- Right half of the section on which a toy dinosaur's whole tail tips up by 72°. 60,000 a year.
- Datum: the lifting hinge; x rightward from the joint face, y toward the tip, z up.
- Carrier: an eye 4.6 mm each side of x = 0, bore 7.65 mm, on the hinge.
- Left half: screws at the hinge and at (y, z) = (-7.2, -9.9). The second holds a 4.6 mm stud of the left half, which a lifting link pushes, at a lever of 8.5 mm or more about the hinge. The stud's last 1.2 mm enters this half. So do a 4.6 mm spigot at the hinge, as far, and a 1.95 mm dowel, 1.8 mm long, at (-34.6, -25.8).
- Section ahead: joint axis upright at y = -34.6, holes 3.85 mm, swings ±8°.
- Section behind: 3.6 mm upright peg at y = 9.4, swings ±8°; a ring of 3.5 mm bore and 1 mm cord, at z = -6.9, must hold it.
- Load: a child forces the tip, 130 mm behind the hinge, with about 12 N.

The forced tail decides this piece. At the shortest lever, 8.5 mm, the link's stud sees 12 × 130 / 8.5 = 184 N. Held on the left half alone, the stud would be a cantilever. Here its end sits in a 4.8 mm recess, backed by a rib up to the shell's back, 5 mm below the hinge. If this side takes half, it bears 92 / (4.6 × 1.2) = 17 MPa, which ABS stands.

At the hinge an ear lies beside the carrier's eye with 0.15 mm of play. The screw's well, 7.4 mm across, goes through the eye and is half of the hinge pin, so no steel pin is needed.

The rest is a moulded shell with 1.4 mm walls, drawn along x. At its front a tongue carries half of a 3.6 mm upright peg for the section ahead. At its rear are half holes and half of a ring seat. The seat leaves the 1 mm cord 0.8 mm, so the next section stays as it is bent.

CAD program (build123d, mm):

```python
"""Tail root right. Here the hinge lies at y = 68, z = 149, and x runs leftward from the joint face, so this half lies at negative x."""

from math import atan2, copysign, cos, degrees, hypot, radians, sin, tan
from build123d import *

DRAFT = 0.6
PAST, REACH = 1.5, 75  # how far a room runs past the parting, and a boss before it is trimmed to the wall
BOSS, PILOT, CLEAR, WELL, HEAD_ROOM, SEAT, SPIGOT = 4.6, 1.7, 2.6, 7.4, 4.9, 2.6, 1.2  # for 2.3 mm tapping screws
SIDE, FRONT, TOP = Plane.YZ, Plane.XZ, Plane.XY  # partings: (y, z, x), (x, z, -y) and (x, y, z)
TAIL_HINGE = (68, 149)
TAIL_UP = 72
TAIL_ROWS = [(12, 111, 145.5, 15), (38, 104.5, 145.5, 18), (82, 103.4, 144.2, 16.4), (108, 107.4, 141.6, 14.5), (133, 113.4, 141.4, 12.7),
             (155, 121.5, 144, 11), (176, 131.5, 149.5, 9), (198, 149, 157.5, 4)]  # (along, belly, back, half width)
TAIL_WALL = 1.4
TAIL_PEG = 3.6
TAIL_PEG_IN = 4
TAIL_GAP = 1.2
TAIL_CORD, TAIL_RING_DOWN, TAIL_SEAT = 1, 2.2, 4.2  # a friction ring on each peg, in a seat under the back of the section before
CARRIER_HALF = 9.8
CARRIER_EYE = (4.6, 5.7)
LINK_STUD = 4.6
LIFT_ARM = 12.25
LIFT_X = 2
LIFT_HALF = 1.5
LENGTHWISE = Plane((0, 0, 0), x_dir=(0, 0, -1), z_dir=(1, 0, 0))  # (-z, y, x)


def box(u0, u1, v0, v1, r=0):
    return [(u0, v0, r), (u1, v0, r), (u1, v1, r), (u0, v1, r)]


def polar(r, degrees, about=(0, 0)):
    return about[0] + r * cos(radians(degrees)), about[1] + r * sin(radians(degrees))


def shifted(points, by, closed=False):
    """The corners of a line whose edges each move to their left by their own amount."""
    points = [Vector(*p[:2]) for p in points]
    ways = [(b - a).normalized() for a, b in zip(points, points[1:] + points[:closed])]
    lefts, out = [Vector(-w.Y, w.X) for w in ways], []
    for k, p in enumerate(points):
        i, j = (k - 1, k) if closed else (max(k - 1, 0), min(k, len(ways) - 1))
        turn = ways[i].cross(ways[j]).Z
        move = (lefts[i] * by[i] + lefts[j] * by[j]) / 2 if abs(turn) < 0.2 else (ways[j] * by[i] - ways[i] * by[j]) / turn
        if abs(turn) < 0.2:
            move /= (1 + ways[i].dot(ways[j])) / 2
        out.append((p.X + move.X, p.Y + move.Y))
    return out


def strip(line, width):
    """The outline of a band along a line."""
    return shifted(line, [width / 2] * len(line)) + shifted(line, [-width / 2] * len(line))[::-1]


def slot(a, b, width):
    """The outline of a round-ended band from a to b."""
    way = (Vector(*b) - Vector(*a)).normalized() * width / 2
    return [(*p, width / 2) for p in strip([(a[0] - way.X, a[1] - way.Y), (b[0] + way.X, b[1] + way.Y)], width)]


def ring(at, outline, inset=0.0, h=0.0):
    """The wire of an outline, set in all round, with its corners rounded."""
    if sum(a[0] * b[1] - b[0] * a[1] for a, b in zip(outline, [*outline[1:], outline[0]])) < 0:
        outline = outline[::-1]
    n = len(outline)
    corners = [Vector(*p, h) for p in shifted(outline, [inset] * n, True)]
    sides = [corners[(k + 1) % n] - corners[k] for k in range(n)]
    ways = [s.normalized() for s in sides]
    turns = [atan2(ways[k - 1].cross(ways[k]).Z, ways[k - 1].dot(ways[k])) for k in range(n)]
    legs = [max(p[2] - inset * copysign(1, t), 0.3) * tan(abs(t) / 2) if p[2:] and p[2] else 0 for p, t in zip(outline, turns)]
    room = [min(1, (sides[k].length - 0.06) / max(legs[k] + legs[(k + 1) % n], 1e-9)) for k in range(n)]
    legs = [leg * min(room[k - 1], room[k]) for k, leg in enumerate(legs)]
    edges = []
    for k, corner in enumerate(corners):
        if legs[k]:
            edges.append(Edge.make_tangent_arc(corner - ways[k - 1] * legs[k], ways[k - 1], corner + ways[k] * legs[k]))
        edges.append(Edge.make_line(corner + ways[k] * legs[k], corners[(k + 1) % n] - ways[k] * legs[(k + 1) % n]))
    return Wire(edges).transform_shape(at.reverse_transform)


def lofted(wires):
    """A solid ruled through wires. Its flat facets are true planes."""
    faces = []
    for face in Solid.make_loft(wires, ruled=True).faces():
        if face.geom_type == GeomType.BSPLINE:
            a, b, c, d, middle = (face.position_at(u, v) for u, v in ((0, 0), (1, 0), (1, 1), (0, 1), (0.5, 0.5)))
            if (a + b + c + d - middle * 4).length < 1e-7 and abs((c - a).cross(d - b).normalized().dot(b - a)) < 1e-9:
                face = Face(Wire.make_polygon([a, b, c, d]))
        faces.append(face)
    return Solid(Shell(faces))


def pad(at, outline, root, tip, draft=DRAFT):
    """A rib, pad or pocket: its outline is that of its tip, and it grows toward its root."""
    if not draft:
        return Solid.extrude(Face(ring(at, outline, 0, root)), at.z_dir * (tip - root))
    return lofted([ring(at, outline, -abs(tip - root) * tan(radians(draft)), root), ring(at, outline, 0, tip)])


def post(at, place, d, root, tip, draft=DRAFT):
    """A boss, peg or cored hole: d across at its tip, growing toward its root."""
    length = abs(tip - root)
    base = Plane(at.from_local_coords((*place, root)), x_dir=at.x_dir, z_dir=at.z_dir * copysign(1, tip - root))
    if not draft:
        return Solid.make_cylinder(d / 2, length, base)
    return Solid.make_cone(d / 2 + length * tan(radians(draft)), d / 2, length, base)


def turned(at, profile, side=0):
    """A profile (radius, v) revolved about the plane's v axis: all round, or the half on one side."""
    return Solid.revolve(Face(ring(at, profile)), 180 if side else 360, Axis(at.origin, at.y_dir * -(side or 1)))


def hull(at, cuts, side=1, inset=0.0, lean=(0.04, 0.04), open_end=False, smooth=False):
    """A half body lofted along v through sections that run from rim to rim; its ends lean in. With an inset: the room inside it."""
    vs, lines = [v for v, _ in cuts], [[Vector(*p) for p in line] for _, line in cuts]
    for end, near, way in ((0, 1, 1), (-1, -2, -1)):
        step = way * (-1 if open_end and end and inset > 0 else inset * hypot(1, lean[end]))
        lines[end] = [p + (q - p) * (step / (vs[near] - vs[end])) for p, q in zip(lines[end], lines[near])]
        vs[end] += step
    wires, last = [], len(vs) - 1
    for k, line in enumerate(lines):
        i, j, by = max(k - 1, 0), min(k + 1, last), []
        for e in range(len(line) - 1):
            way, drift = (line[e + 1] - line[e]).normalized(), (lines[j][e] + lines[j][e + 1] - lines[i][e] - lines[i][e + 1]) / 2
            by.append(inset * min(hypot(1, way.cross(drift).Z / (vs[j] - vs[i])), 1.8))
        points = shifted([(p.X, p.Y) for p in line], by)
        for rim, above in ((0, 1), (-1, -2)):
            (u0, h0), (u1, h1), low = points[rim], points[above], -PAST if inset > 0 else 0
            points[rim] = (u0 + (u1 - u0) * (low - h0) / (h1 - h0), low)
        slope = lean[0] * (k == 0) - lean[1] * (k == last)
        wires.append(Wire.make_polygon([at.from_local_coords((u, vs[k] + slope * h, side * h)) for u, h in points]))
    return Solid.make_loft(wires) if smooth else lofted(wires)


def cut(*shapes):
    add(list(shapes), mode=Mode.SUBTRACT)


def inside(within, *shapes):
    """Adds ribs and bosses as far as they lie within a body."""
    add([solid for shape in shapes for solid in (shape & within).solids()])


def bosses(at, places, side, within, screw=8, level=0):
    """Screw bosses, each with a spigot for the well of the other half."""
    inside(within, *(post(at, p, BOSS, level + side * REACH, level - side * SPIGOT) for p in places))
    cut(*(post(at, p, PILOT, level - side * 2, level + side * (screw - SEAT + 0.8)) for p in places))


def wells(at, places, side, within, level=0):
    """Wells that lead the screws down to the bosses of the other half."""
    inside(within, *(post(at, p, WELL, level + side * REACH, level) for p in places))
    cut(*(post(at, p, HEAD_ROOM, level + side * REACH, level + side * SEAT) for p in places), *(post(at, p, BOSS + 0.2, level - side, level + side * (SPIGOT + 0.02), 0) for p in places))
    cut(*(post(at, p, CLEAR, level, level + side * (SEAT + 1), 0) for p in places))


def dowel(at, place, side, long=1.8):
    """A peg on one half and its hole in the other, so that a single screw cannot turn them."""
    if side > 0:
        add([post(at, place, 1.95, 0.5, 0.4 - long, 0), post(at, place, 1.3, 0.4 - long, -long, 39)])
    else:
        cut(post(at, place, 2.05, 1, -long - 0.3, 0))


def tail_at(along):
    """Belly, back and half width anywhere along the tail."""
    a, b = next(((a, b) for a, b in zip(TAIL_ROWS, TAIL_ROWS[1:]) if along <= b[0]), TAIL_ROWS[-2:])
    return [p + (q - p) * (along - a[0]) / (b[0] - a[0]) for p, q in zip(a[1:], b[1:])]


def tail_skin(first, last, side, inset=0.0):
    cuts, tip = [], last == len(TAIL_ROWS) - 1
    for k in range(first, last + 1):
        along = TAIL_ROWS[k][0] + TAIL_GAP / 2 * ((k == first) - (k == last))
        belly, back, half = tail_at(along)
        deep = back - belly
        cuts.append((along, [(-z, h) for z, h in ((belly, 0), (belly + 0.3, 0.36 * half), (belly + 0.26 * deep, 0.9 * half), (belly + 0.62 * deep, half), (back - 0.3, 0.64 * half), (back, 0))]))
    return hull(LENGTHWISE, cuts, side, inset, lean=(0.13, 0.3 if tip else 0.015), open_end=not tip)


def tail_pivot(k):
    return TAIL_ROWS[k][0] - TAIL_PEG_IN - TAIL_GAP / 2


def tail_ring_height(k):
    return tail_at(tail_pivot(k))[1] - TAIL_RING_DOWN


def tail_socket(k, side):
    """In the end of the section before row k: holes for its pegs, and the seat of the ring that grips the upper one."""
    y, z = tail_pivot(k), tail_ring_height(k)
    r, half = TAIL_PEG / 2 + 0.8 * TAIL_CORD, 0.7 * TAIL_CORD
    inside(tail_skin(k - 1, k, side, TAIL_WALL / 2), pad(SIDE, box(y - 3.8, y + TAIL_PEG_IN - 0.5, z + TAIL_RING_DOWN - TAIL_SEAT, z + 4), side * 20, 0))
    cut(post(TOP, (0, y), TAIL_PEG + 0.25, 95, z + TAIL_RING_DOWN + 2, 0), Pos(0, y, 0) * turned(FRONT, [(0, z - half - 0.05), (r, z - half), (r, z + half), (0, z + half + 0.05)]))


def tail_tongue(k, side):
    """Its pegs swing in the section before row k."""
    start, pivot, clear = TAIL_ROWS[k][0], tail_pivot(k), TAIL_WALL * 1.15 + 0.4
    under = tail_at(pivot)[1] - TAIL_SEAT - 0.5
    tongue = [(y, tail_at(y)[0] + clear) for y in (pivot - 3, start + 2)] + [(start + 2, under), (pivot - 3, under)]
    add([pad(SIDE, tongue, 0, side * 2, 0), Pos(0, pivot, 0) * turned(SIDE, box(0, TAIL_PEG / 2, tail_at(pivot)[0] + 0.3, tail_at(pivot)[1] - 0.2), side)])
    dowel(SIDE, (pivot, (tail_at(pivot)[0] + under) / 2), side)


def lift_stud():
    return polar(LIFT_ARM, -90 - TAIL_UP / 2, TAIL_HINGE)


side = -1

(y, z), fork, within = TAIL_HINGE, CARRIER_EYE[0] + 0.15, tail_skin(1, 2, side, TAIL_WALL / 2)
with BuildPart() as root:
    add([tail_skin(1, 2, side), pad(SIDE, [(y - 7.6, z - 5.2), (y + 4.2, z - 5.6), (y + 6.2, z - 1), (y + 6.2, z + 6.2, 6.2), (y - 6.2, z + 6.2, 6.2)], side * fork, side * (CARRIER_HALF - 0.8))])
    cut(pad(SIDE, box(y - 12, y + 5, z - 9, z), -side, side * fork))
    if side > 0:
        cut(pad(SIDE, box(TAIL_ROWS[1][0] + 3, y - 8, z - 8, z), -1, LIFT_X + LIFT_HALF + 3))  # for the lift link
    tail_tongue(1, side)
    cut(tail_skin(1, 2, side, TAIL_WALL))
    tail_socket(2, side)
    if side > 0:
        add(post(SIDE, TAIL_HINGE, WELL, 6, 0))
        inside(within, post(SIDE, lift_stud(), 6.4, 20, LIFT_X + LIFT_HALF + 0.5))
        add(post(SIDE, lift_stud(), LINK_STUD, 5, -SPIGOT))
        cut(post(SIDE, lift_stud(), PILOT, -2, 6.2))
        bosses(SIDE, [TAIL_HINGE], side, pad(SIDE, box(y - 7, y + 7, z - 7, z + 7), -2, 7, 0))
    else:
        inside(within, pad(SIDE, slot(lift_stud(), (lift_stud()[0], z), 4.4), -20, -4))
        wells(SIDE, [lift_stud()], side, within)
        wells(SIDE, [TAIL_HINGE], side, pad(SIDE, box(y - 7, y + 7, z - 7, z + 7), 2, -7, 0))

result = root.part
```
